- Screw of a hand-turned jack on a model crane's outrigger.
- Datum: underside of the foot pad, in the travelling position.
- Below: the pad has a blind hole, 2.96 mm in diameter, from 1.6 to 4.8 mm up. The stem must stay fast in it when the pad is turned.
- Above: the beam has an M3 × 0.5 thread from 8.25 to 21.75 mm up.
- Motion: 3 mm up from here, and 4 mm down with at least 4.5 mm of thread engaged.
- Load: 12 N along the axis; it mustn't unwind under it.
- Indoors, visible when the jack is down. 40,000 a year.

The length follows from the lowest position. With the pad 4 mm down, the beam's thread starts 12.25 mm above the pad's underside, and 4.5 mm of engagement brings the top to 16.75 mm. The hole's floor is at 1.6 mm, so the stem needs 15.15 mm; I make it 15.5 mm.

At 40,000 a year it is cut from C10C steel wire, with thread and knurl rolled and the whole nickel-plated. The lower 3.2 mm is knurled and fills the pad's hole. The M3 × 0.5 thread covers the upper 12 mm and ends just above the pad, so the stem can rise 3 mm before the thread runs out.

The thread's lead angle is 3.4°, well below what steel on zinc needs to slip, so the jack holds without a lock. The foot end has a 0.25 mm chamfer to start it in the hole.

The part in CadQuery (millimetres):

```python
"""Jack stem, foot end down. z = 0 is the floor of the pad's hole, 1.6 mm above the pad's underside."""

import cadquery as cq

STEM_D = 3
STEM_L = 15.5

r = STEM_D / 2
result = (
    cq.Workplane("XY")
    .circle(r)
    .extrude(STEM_L)
    .faces("<Z")
    .chamfer(0.25)
)
```
